An arm carries two motors, back to back, at the rear corner of a small drone. Take the origin on the body's middle line, x outboard, y forward, in mm.
- It lies flat under a deck. A 2.5 mm dowel at (0, 0) is shared with the opposite arm. M3 screws pass at (10, 0) and (18.5, 0).
- The motor axis is at (60.5, −26.2). The pair pulls up with 7 N.
- A motor plate lies on each face of the end. Both are clamped by M2 screws on the line from the outer M3 screw to the motor axis: one 14.3 beyond the axis, two 20.5 short of it and 4.4 to either side.
- Motor screw heads, 3.5 wide and 1.3 high, stand inward from both plates on 9 or 12 mm circles, at 45° to that line. Shaft ends up to 5 wide lie between them.
- With its screws out, the arm must slide off sideways. One shape serves left and right.
- Motor wires chafe on it and mustn't short.
- 400 a year.

The motor end needs a thick arm. Two screw heads take 2.6 mm, so 5 mm sheet leaves 2.4 mm between them, and the shaft ends share the full 5 mm. A cross-shaped opening, 4.2 mm wide, clears the heads on either bolt circle.

The arm is routed from phenolic laminate, because a chafed wire can't short to it. The beam is 7.5 mm wide and grows to 9.5 mm round the root screws. The weakest section is at the outer screw, 49.5 mm from the motor axis: 7 × 49.5 = 347 N·mm over (9.5 − 3.1) × 5²/6 = 26.7 mm³ is 13 MPa, against about 100.

The root turns square to the body and stops at its middle line with a half-round notch for the dowel. That fixes the angle, yet lets the arm slide out. Every cut goes straight through, so the arm turned over fits the other side.

The model, in CadQuery:

```python
"""Rear arm. Origin on the motor axis, at the lower face; x runs outward along the beam, turned 32° rearward from the brief's x. The dowel is at (-65.2, -9.8) here."""

import math
import cadquery as cq

ARM_T = 5
M2_CLOSE, M3_CLOSE = 2.1, 3.1  # the screws that locate motor plates and arms
ROOT_X = 18.5
ROW_X = 10
ARM_W = 7.5
ROOT_W, ROOT_FLARE = 9.5, 10  # the root widens round its screws, under the top plate
BUTT_W, BUTT_X, BUTT_R = 6.5, 0.03, 0.3  # a left and a right root meet round a dowel, which sets their sweep
DOWEL_D = 2.5
DOWEL_SLIP = 2.55
REAR_SWEEP = -32
REAR_REACH = 49.5


def polar(length, angle):
    return cq.Vector(length * math.cos(math.radians(angle)), length * math.sin(math.radians(angle)))


MOTOR_CIRCLES = (9, 12)  # M2 bolt circles of 13xx to 15xx motors
HEAD_ROOM_W, HEAD_ROOM_R = 4.2, 2.5  # room for the motor screws' heads and the shaft clips
TIP_SCREWS = [(14.3, 0), (-20.5, 4.4), (-20.5, -4.4)]
TIP_OUTLINE = [(16.9, 3, 0.5), (3.2, 9, 1.5), (0.4, 6.4, 2.5), (-5, 9.6, 4), (-11.8, 3.9, 4), (-17.3, 4.4, 2), (-18.9, 6.9, 2), (-22.9, 6.9, 2)]
TIP_NECK = (-23.4, ARM_W / 2, 1.2)
TIP_WINDOW = [(11.6, 3.2, 1.2), (7.8, 4.6, 1.2)]  # lightens the arm between the motor screws and the end screw
TIP_SLOT_X, TIP_SLOT_L, TIP_SLOT_W = -12.3, 13, 3.6  # lightens the arm between its motor plates


def outline(corners):
    """A polygon of (x, y, radius) corners."""
    sketch = cq.Sketch().polygon([c[:2] for c in corners + corners[:1]])
    for x, y, radius in corners:
        if radius:
            sketch = sketch.reset().vertices(cq.selectors.NearestToPointSelector((x, y, 0))).fillet(radius)
    return sketch.reset()


def about_x(half):
    return half + [(x, -y, r) for x, y, r in reversed(half) if y]


reach = REAR_REACH
sweep = REAR_SWEEP

outer, side, butt = cq.Vector(-reach, 0), polar(ROOT_W / 2, 90 - sweep), polar(BUTT_W / 2, 90 - sweep)
inner, end, dowel = (outer - polar(ROOT_X - x, -sweep) for x in (ROW_X, BUTT_X, 0))
knee = cq.Vector(ROOT_W / 2 * math.tan(math.radians(sweep / 2)), ROOT_W / 2)
flare, beam = outer + cq.Vector(ROOT_FLARE, 0), cq.Vector(0, ARM_W / 2)
root = [(p.x, p.y, r) for p, r in ((flare + beam, 10), (outer + knee, 5), (inner + side, 10), (end + butt, BUTT_R),
                                  (end - butt, BUTT_R), (inner - side, 10), (outer - knee, 5), (flare - beam, 10))]
tip = TIP_OUTLINE + [TIP_NECK]

blank = (
    cq.Workplane("XY")
    .placeSketch(outline(about_x(tip)[: len(tip)] + root + about_x(tip)[len(tip):]))
    .extrude(ARM_T)
    .pushPoints([dowel])
    .circle(DOWEL_SLIP / 2)
    .cutBlind(ARM_T)
    .edges("|Z")
    .filter(lambda e: math.hypot(e.Center().x - dowel.x, e.Center().y - dowel.y) < DOWEL_D)
    .fillet(BUTT_R)
)

slot_length = MOTOR_CIRCLES[1] + HEAD_ROOM_W
room = (
    cq.Workplane("XY")
    .slot2D(slot_length, HEAD_ROOM_W, 45)
    .extrude(ARM_T)
    .union(cq.Workplane("XY").slot2D(slot_length, HEAD_ROOM_W, -45).extrude(ARM_T))
    .edges("|Z")
    .filter(lambda e: math.hypot(e.Center().x, e.Center().y) < HEAD_ROOM_W)
    .fillet(HEAD_ROOM_R)
)
window = cq.Workplane("XY").placeSketch(outline(about_x(TIP_WINDOW))).extrude(ARM_T)

result = (
    blank.cut(room)
    .cut(window)
    .pushPoints(TIP_SCREWS)
    .circle(M2_CLOSE / 2)
    .cutBlind(ARM_T)
    .pushPoints([(TIP_SLOT_X, 0)])
    .slot2D(TIP_SLOT_L, TIP_SLOT_W)
    .cutBlind(ARM_T)
    .pushPoints([outer, inner])
    .circle(M3_CLOSE / 2)
    .cutBlind(ARM_T)
)
```
